- Holds the turning spindle and drive of one throwing head on a ball launcher.
- Datum: top of the shelf it stands on, z up on the pan axis, x toward the throw.
- Shelf: 4.2 mm tapping screws from below on 28.5 mm radius at 0, 135 and 225 degrees.
- Balls rise through the middle in a 44 mm passage.
- Bearings: 65 x 7 mm with its underside at z 117; 62 x 6 mm at z 63.5.
- Motor plate: underside at z 124, 67 mm round locating edge, screws at x −29 and −76, y ±26. It sets the gears' distance.
- Stepper under that plate: 42.3 mm square, 48 long, centred at x −58. Its plug, up to 7 x 14 mm, comes from below.
- Cover box: screws from below at x −56 and −78, y 0, onto a face at z 58.2.
- Load: 100 N sideways at z 220.
- Humid halls; 4,000 a year.

Two bearings and a gear centre have to stay true in damp air. Nylon would swell and loosen the seats, so this is PBT with 30% glass. At 4,000 a year it is moulded, and only the fits are machined.

The seats are moulded 0.3 mm or more under size and bored from above in one setting, with 0.09 mm of press for the bearings. The lower bearing is the smaller, so it drops through the upper seat. The same setting bores a 67.1 mm lip round the motor plate's edge, which ties the gears' distance to the bearings. With the bearings 54 mm apart, the 100 N at z 220 puts 284 N on the upper one.

A 52 mm stub with three screw lugs stands on the shelf. Behind the housing, a 3.5 mm foot carries four posts round the stepper for the motor plate and two short bosses for the box. A 9 x 15 mm slot passes the plug. Posts and thick corners are cored out to keep the walls even.

CAD program (CadQuery, mm):

```python
"""Pan support."""

import math
import cadquery as cq

BORE = 44
DRAFT = 1
RIB_DRAFT = 0.6
SHEET = 2
PILOT = {2.9: 2.3, 4.2: 3.3}  # core hole for each tapping screw
BORED_PRESS = 0.09
STUB_R, STUB_SCREW_R, STUB_SCREW_ANGLES, STUB_LUG = 26, 28.5, (0, 135, 225), 8.6
DRIVE_LEAD, DRIVE_SLOT = (-42, 0), (9, 15)  # passes the stepper's plug
FOOT_LOW, FOOT_T, FOOT_HALF, FOOT_REAR = 58.2, 3.5, 30.5, -85
BEARING_OD = 65
BEARING_B = 7
BEARING_Z = 117
LOWER_OD, LOWER_B, LOWER_RINGS, LOWER_Z = 62, 6, (54.4, 57.6), 63.5  # 6710, which drops through the upper seat
HOUSING_R = 36.1
MOTOR_PLATE = BEARING_Z + BEARING_B
PILOT_BORE = 67.1
PILOT_FROM = -14
PLATE_POSTS = [(x, y) for x in (-29, -76) for y in (-26, 26)]
BOX_SCREWS = [(-56, 0), (-78, 0)]
UP, DOWN = (0, 0, 1), (0, 0, -1)


def tan(angle):
    return math.tan(math.radians(angle))


def polar(r, angle):
    return r * math.cos(math.radians(angle)), r * math.sin(math.radians(angle))


def peg(base, d, length, way=UP, draft=RIB_DRAFT):
    """A drafted boss or core pin, d across at its base."""
    return cq.Solid.makeCone(d / 2, d / 2 - length * tan(draft), length, cq.Vector(base), cq.Vector(way))


def cored(base, d, length, way=UP):
    """A moulded screw hole, d across at half its depth."""
    return peg(base, d + length * tan(RIB_DRAFT), length, way)


def stub_screws():
    return [polar(STUB_SCREW_R, angle) for angle in STUB_SCREW_ANGLES]


def stub():
    body = cq.Workplane(obj=peg((0, 0, FOOT_LOW), 2 * STUB_R, FOOT_LOW, DOWN, 0.5))
    lug = (
        cq.Workplane("XY", origin=(STUB_SCREW_R - STUB_LUG / 2, 0, FOOT_LOW))
        .slot2D(2 * STUB_LUG, STUB_LUG)
        .extrude(-FOOT_LOW, taper=0.5)
    )
    for angle in STUB_SCREW_ANGLES:
        body = body.union(lug.rotate((0, 0, 0), (0, 0, 1), angle))
    return body


def rounded(length, width, r):
    return cq.Sketch().rect(length, width).vertices().fillet(r).reset()


def drive_slot(z, depth):
    return (
        cq.Workplane("XY", origin=(*DRIVE_LEAD, z))
        .placeSketch(rounded(*DRIVE_SLOT, 2))
        .extrude(depth, taper=RIB_DRAFT)
    )


def support_seats():
    """Diameter and floor of each bored seat."""
    return [(PILOT_BORE, MOTOR_PLATE), (BEARING_OD - BORED_PRESS, BEARING_Z), (LOWER_OD - BORED_PRESS, LOWER_Z)]


def post_reliefs(grow):
    """They core out the corner between the housing and each front post."""
    return [
        peg(
            cq.Vector(x, y, 0).normalized() * (HOUSING_R - 0.6) + cq.Vector(0, 0, FOOT_LOW),
            3.4 + 2 * grow,
            12 + grow,
        )
        for x, y in PLATE_POSTS[:2]
    ]


def support_moulding():
    floor, height, lower_top = FOOT_LOW + FOOT_T, MOTOR_PLATE - FOOT_LOW, LOWER_Z + LOWER_B
    foot_length = -FOOT_REAR - 10
    foot = (
        cq.Workplane("XY", origin=(FOOT_REAR + foot_length / 2, 0, FOOT_LOW))
        .placeSketch(rounded(foot_length, 2 * FOOT_HALF, 8))
        .extrude(FOOT_T, taper=DRAFT)
    )
    above_plate = (
        cq.Workplane("XY")
        .box(PILOT_FROM - FOOT_REAR, 2 * HOUSING_R, SHEET, centered=(False, True, False))
        .translate((FOOT_REAR, 0, MOTOR_PLATE))
    )
    support = (
        stub()
        .union(foot)
        .union(peg((0, 0, FOOT_LOW), 2 * HOUSING_R, height + SHEET, draft=0.5))
        .cut(above_plate)
    )
    for x, y in PLATE_POSTS:
        support = support.union(peg((x, y, FOOT_LOW), 8, height, draft=0.5))
    for x, y in BOX_SCREWS:
        support = support.union(peg((x, y, FOOT_LOW), 8.6, 14))

    cores = [
        peg((0, 0, top), d - 0.3, top - low, DOWN, 0.5)
        for (d, low), top in zip(support_seats(), (MOTOR_PLATE + SHEET, MOTOR_PLATE, lower_top + 1))
    ]  # stock for boring
    cores.append(peg((0, 0, lower_top + 1), LOWER_OD + 0.6, BEARING_Z - lower_top - 1, draft=-RIB_DRAFT))
    cores += [
        peg((0, 0, z), d + 0.6, 1, DOWN, 30) for z, d in ((MOTOR_PLATE, BEARING_OD), (lower_top + 1, LOWER_OD))
    ]  # lead-ins
    cores.append(peg((0, 0, LOWER_Z), LOWER_RINGS[1] + 2, LOWER_Z - floor, DOWN))
    cores.append(peg((0, 0, 0), BORE + 1.3, floor))
    for x, y in stub_screws():
        cores.append(peg((x, y, 0), PILOT[4.2] + 0.1, 32, draft=0.5))
        cores.append(peg((x, y, LOWER_Z), PILOT[4.2], LOWER_Z - 35, DOWN))
    for x, y in PLATE_POSTS:
        cores.append(cored((x, y, MOTOR_PLATE), PILOT[2.9], 14, DOWN))
        cores.append(peg((x, y, FOOT_LOW), 4.6, height - 17, draft=0.5))
    cores += post_reliefs(0)
    cores += [cored((x, y, FOOT_LOW), PILOT[4.2], 14) for x, y in BOX_SCREWS]
    for core in cores:
        support = support.cut(core)
    return support.cut(drive_slot(FOOT_LOW, FOOT_T))


support = support_moulding()
for d, low in support_seats():
    support = support.cut(cq.Workplane("XY", origin=(0, 0, low)).circle(d / 2).extrude(MOTOR_PLATE))

result = support
```
